The resolver at the back of a servo motor needs a lid that keeps out dust and water jets and comes off for service.

It closes the rear shield, whose end face is the datum. The shield is about 140 mm square there, with a 130 mm bore 8.5 mm deep. Four M5 threads, 11.5 mm deep, lie on a rectangle 122 mm wide and 78 mm high about the shaft axis. The turning shaft end reaches 3 mm past the datum. A terminal box overhangs the cover, its underside 75 mm above the axis, so the cover must slide straight back beneath it. Nothing on the cover guides the shaft or the resolver.

The case runs hot, to about 110 °C. Make 1,500 a year.

There is no load to speak of; sealing and easy removal matter. The cover is a gravity die casting in A356, 10 mm deep outside, with a 4.5 mm end wall. That wall's inner face lies 5.5 mm behind the joint, 2.5 mm clear of the shaft end.

A spigot 8 mm long enters the shield. It centres nothing, so it has 0.1 mm of play on the diameter. Its turned groove, 126.8 mm across, squeezes a 2 mm O-ring by about 20 percent. The ring must be FKM: common NBR hardens in lasting heat above about 100 °C, and the case reaches 110 °C.

Four counterbores sink the M5 screw heads. An O-ring holds a cover fast, so two through threads, M5, take jacking screws. They lie outside the spigot and push on the shield's face. The sides stand 71 mm from the axis and pass under the box with 4 mm to spare.

CAD program (build123d, mm):

```python
"""Rear cover."""

from math import radians, tan
from build123d import *

FRAME = 142
DRAFT = 1
CORE_DRAFT = 2
LEAD_IN = 0.5
ROOM_D = 121
CAST_FILLET = 3
REGISTER_D = 130
REGISTER_L = 8
SHIELD_PLAY, COVER_PLAY = 0.01, 0.1  # play on a spigot's diameter; this cover takes the second
ORING_GROOVE_D = 126.8
ORING_GROOVE_W = 2.8
ORING_FROM_FACE = 2.5
COVER_L, COVER_CORNER_D, COVER_EDGE = 10, 170, 1.5
COVER_WALL = 4.5
COVER_SCREWS = (122, 78)
JACK_THREADS = [(39, 61), (-39, -61)]  # M5, to push the cover off its O-ring
COVER_SCREW_BORE = 10
COVER_SCREW_SINK = 5.5
M5_HOLE = 5.5
UP = (Align.CENTER, Align.CENTER, Align.MIN)


def slope(angle):
    return tan(radians(angle))


def grid(size, centre=(0, 0)):
    return [(centre[0] + i * size[0] / 2, centre[1] + j * size[1] / 2) for i, j in ((1, 1), (-1, 1), (-1, -1), (1, -1))]


def half_section(points, rounds=()):
    """The section of a turned shape from (radius, z) points; rounds gives (index, radius) of rounded corners."""
    with BuildSketch(Plane.XZ) as section:
        Polygon(*points, align=None)
        for index, radius in rounds:
            fillet(section.vertices().sort_by_distance((*points[index], 0))[0], radius)
    return section.sketch


def register(face, way, play=SHIELD_PLAY):
    """(radius, z) points of a spigot with its O-ring groove, from its face to its tip."""
    r, groove = (REGISTER_D - play) / 2, ORING_GROOVE_D / 2
    steps = [(r, 0), (r, ORING_FROM_FACE), (groove, ORING_FROM_FACE), (groove, ORING_FROM_FACE + ORING_GROOVE_W),
             (r, ORING_FROM_FACE + ORING_GROOVE_W), (r, REGISTER_L - LEAD_IN), (r - LEAD_IN, REGISTER_L)]
    return [(radius, face + way * z) for radius, z in steps]


def cover_room():
    floor = COVER_L - COVER_WALL
    return half_section([(0, floor), (ROOM_D / 2 - (floor + REGISTER_L) * slope(CORE_DRAFT), floor), (ROOM_D / 2, -REGISTER_L), (0, -REGISTER_L)],
                        [(1, CAST_FILLET)])


def cover_skin():
    with BuildPart() as skin:
        for z in (0, COVER_L):
            with BuildSketch(Plane.XY.offset(z)) as outline:
                shrink = z * slope(DRAFT)
                Rectangle(FRAME - 2 * shrink, FRAME - 2 * shrink)
                Circle(COVER_CORNER_D / 2 - shrink, mode=Mode.INTERSECT)
                fillet(outline.vertices(), CAST_FILLET - shrink)
        loft(ruled=True)
        fillet(skin.faces().sort_by(Axis.Z)[-1].edges(), COVER_EDGE)
    return skin.part


with BuildPart() as cover:
    add(cover_skin())
    revolve(half_section([(0, 0), *register(0, -1, COVER_PLAY), (0, -REGISTER_L)]), Axis.Z)
    revolve(cover_room(), Axis.Z, mode=Mode.SUBTRACT)
    with Locations(*[(*at, COVER_L) for at in grid(COVER_SCREWS)]):
        CounterBoreHole(M5_HOLE / 2, COVER_SCREW_BORE / 2, COVER_SCREW_SINK)
    with Locations(*JACK_THREADS):
        Cylinder(5 / 2, COVER_L, align=UP, mode=Mode.SUBTRACT)

result = cover.part
```
